A robotic mower's battery lies in a tub and must not jump when the machine is bumped, carried or dropped on its wheels. This part keeps it down.

- Datum: the midpoint between two screw bosses, at the height of their tops. x runs to the rear.
- Bosses: 9 mm across, at y = ±91.5, piloted for 4.2 mm thread-forming screws with 8 mm heads.
- Pack: 1.8 kg, from x = -55 to +21 and y = ±85. Its top is 3.5 mm below the datum.
- On the pack lies a foam pad, 5 mm thick when free, from x = -22 to +14 and y = ±73.
- Load: 5 g upward on the pack, 88 N.
- Room: the housing's lid is 13.5 mm above the datum. Two sensor boards hang from it, from x = -50 to -10 and y = ±93 to ±115, with corners of 2 mm radius; their undersides are 2.9 mm above the datum.
- Dry inside, warm in summer. 40,000 a year.

Two bosses 183 mm apart, with the pack between them, call for a strap. It is moulded in PP-GF30, which is stiff for its price.

A plate 3 mm thick and 40 mm wide covers the whole pad, and narrows toward the screws. There its front corners pass the sensor boards by 0.2 mm, the tightest gap round the part. That is too little: the 4.8 mm holes let the plate shift 0.3 mm on its screws, and its top stands 0.1 mm above the boards' undersides, so a board can land on it as the lid is closed. The front corners beside the screws must move from x = -7 to x = -5.5, which makes the gap 1.1 mm; it is to be measured on the first mouldings. Lying on the boss tops, it squeezes the 5 mm foam to 3.5 mm, so the pack is held without rattling whatever its exact height.

The plate alone would be too soft: under 88 N spread over the pad's 146 mm it would bow about 17 mm. Three ribs, 7 mm high and 2.2 mm thick, raise the section's stiffness twelvefold and bring that to about 1.4 mm, at some 16 MPa. With them the part is 10 mm high and stays 3.5 mm under the lid.

Two of the ribs run out to the screws, 6 mm to each side of them, which leaves 0.9 mm beside the heads. The third ends sooner, where the plate narrows.

The model, in build123d:

```python
"""Battery holder, drawn where it lies in the mower: the brief's datum is at (-232, 0, 167)."""

import math
from build123d import *

WALL = 3
DRAFT = 1                      # degrees, where nothing else is said
BIG = (4.2, 3.4, 12, 9, 4.8)
BATTERY_SCREW = (-232, 91.5)
HOLDER_Z = 167


def tan(degrees):
    return math.tan(math.radians(degrees))


def both(*points):
    """The points (x, y) with their twins on the other side."""
    return [(x, side * y) for x, y in points for side in (-1, 1)]


def inset(corners, d):
    """The polygon with each side moved inward by d."""
    p = [Vector(c[0], c[1]) for c in corners]
    turn = math.copysign(1, sum(a.cross(b).Z for a, b in zip(p, p[1:] + p[:1])))
    normals = [Vector(0, 0, turn).cross((b - a).normalized()) for a, b in zip(p, p[1:] + p[:1])]
    moved = [q + (n + m) * (d / (1 + n.dot(m))) for q, n, m in zip(p, normals[-1:] + normals, normals)]
    return [(q.X, q.Y, *c[2:]) for q, c in zip(moved, corners)]


def outline(corners, z=0, d=0):
    """A closed outline at height z through corners (x, y, radius), moved inward by d; the radii follow."""
    p, n = [Vector(c[0], c[1], z) for c in inset(corners, d)], len(corners)
    turn, ends = math.copysign(1, sum(a.cross(b).Z for a, b in zip(p, p[1:] + p[:1]))), []
    for i, c in enumerate(corners):
        a, b = (p[i - 1] - p[i]).normalized(), (p[(i + 1) % n] - p[i]).normalized()
        r = max(c[2] - d * math.copysign(1, b.cross(a).Z * turn), 0.3) if len(c) > 2 and c[2] else 0
        half = math.acos(max(a.dot(b), -1)) / 2
        middle = p[i] + (a + b).normalized() * (r / math.sin(half) - r) if r else None
        ends.append((p[i] + a * (r / math.tan(half)), middle, p[i] + b * (r / math.tan(half)), r))
    edges = []
    for e, following in zip(ends, ends[1:] + ends[:1]):
        if e[3]:
            edges.append(Edge.make_three_point_arc(*e[:3]))
        edges.append(Edge.make_line(e[2], following[0]))
    return Wire(edges)


def stack(*wires):
    return Solid.make_loft(list(wires), ruled=True)


def pad(corners, root, tip, d=0, draft=DRAFT):
    """A drafted prism that has the outline (moved inward by d) at height root, and narrows toward height tip."""
    return stack(outline(corners, root, d), outline(corners, tip, d + abs(tip - root) * tan(draft)))


def peg(at, d, root, tip, draft=DRAFT):
    """A drafted round boss or core pin at (x, y): d across at height root, narrowing toward height tip."""
    base, h = Plane((*at, root), z_dir=(0, 0, math.copysign(1, tip - root))), abs(tip - root)
    return Solid.make_cone(d / 2, d / 2 - h * tan(draft), h, base) if draft else Solid.make_cylinder(d / 2, h, base)


def bore(at, d, z0, z1):
    return peg(at, d, z0, z1, 0)


def rib(a, b, root, tip, t=2, draft=0.6):
    """A drafted rib from a to b, t thick at height root."""
    across = Vector(b[1] - a[1], a[0] - b[0]).normalized() * (t / 2)
    return pad([(p[0] + s * across.X, p[1] + s * across.Y) for p, s in ((a, 1), (b, 1), (b, -1), (a, -1))], root, tip, draft=draft)


CUT = Mode.SUBTRACT

(x, y), top = BATTERY_SCREW, HOLDER_Z + WALL
with BuildPart() as holder:
    add(pad([(x - 24, 14 - y, 6), (x - 7, -y - 6, 5), (x + 7, -y - 6, 5), (x + 16, 14 - y, 6), (x + 16, y - 14, 6), (x + 7, y + 6, 5), (x - 7, y + 6, 5), (x - 24, y - 14, 6)], HOLDER_Z, top))
    add([rib((x + dx, reach - y), (x + dx, y - reach), top - 1, top + 7, 2.2) for dx, reach in ((-17, 12), (-6, 0), (6, 0))])
    add([bore(at, BIG[4], HOLDER_Z - 1, top + 1) for at in both(BATTERY_SCREW)], mode=CUT)

result = holder.part
```
